The job is to close and cushion the open ends of a drone's landing skids, and to be the only thing that touches the ground.

- The skid is a 20 mm aluminium tube, cut square, with a 16 mm bore.
- Its axis must lie 15 mm above the ground.
- The nearest fitting on the skid reaches 12.5 mm from the axis and ends 153 mm from the skid's end.
- In a hard landing each cap carries 123 N, and the drone may slide forward a little.

The cap has to stay on without glue or screws, and be replaceable by hand when it is worn. It must stand sunlight, water, fertiliser and mud. Each drone has four, which makes 12,000 a year.

Rubber gives both the cushion and the grip. I choose EPDM, which stands weather and water-based sprays, and press it in a two-part mould round a core.

The bore is 19.6 mm for a 20 mm skid. That 2 % of stretch, over a depth of 50 mm, holds the cap without glue and still lets a hand twist it off. The mouth opens by 0.5 mm on the radius to start it on the tube.

Two bands near the closed end have a radius of 15 mm and form the foot. They set the axis at the required height and leave 2.5 mm under the fitting. There is about 5 mm of rubber between skid and ground. From the foot the outside tapers to 11.8 mm at the mouth, which saves rubber where nothing touches.

The end wall is 6 mm thick, so that the sharp tube doesn't cut through, and the nose tapers to 11 mm radius to ride over soil. Two ring grooves and six shallow flutes mark the outside.

The model, in OpenSCAD:

```openscad
// Skid cap.

$fn = 96;

skid_d = 20;
cap_outside = [
    [0, 11.8], [33, 14], [33, 13.3], [34.5, 13.3], [34.5, 15], [45, 15],
    [45, 13.6], [46.5, 13.6], [46.5, 15], [52, 14.5], [56, 11]
];
cap_depth = 50;
cap_grip = 0.4;
cap_grooves = 6;
cap_groove_d = 5;
cap_groove_depth = 0.6;
cap_groove_length = 46.8;

// x = 0 at its mouth; the bore is tight on the skid
bore = (skid_d - cap_grip) / 2;

// A profile of (x, radius), revolved about X.
module turned(points) {
    rotate([0, 90, 0])
        rotate_extrude()
            polygon([for (p = points) [p[1], p[0]]]);
}

// A round groove that follows the taper of the sleeve.
module groove() {
    start = cap_outside[0];
    run = cap_outside[1] - start;
    translate([start[0] - 1, start[1] + cap_groove_d / 2 - cap_groove_depth, 0])
        rotate([0, 90, atan2(run[1], run[0])])
            cylinder(d = cap_groove_d, h = cap_groove_length);
}

difference() {
    turned(concat(cap_outside, [
        [cap_outside[len(cap_outside) - 1][0], 0],
        [cap_depth, 0],
        [cap_depth, bore],
        [1, bore],
        [0, bore + 0.5]
    ]));
    for (k = [0 : cap_grooves - 1])
        rotate([360 * (k + 0.5) / cap_grooves, 0, 0])
            groove();
}
```
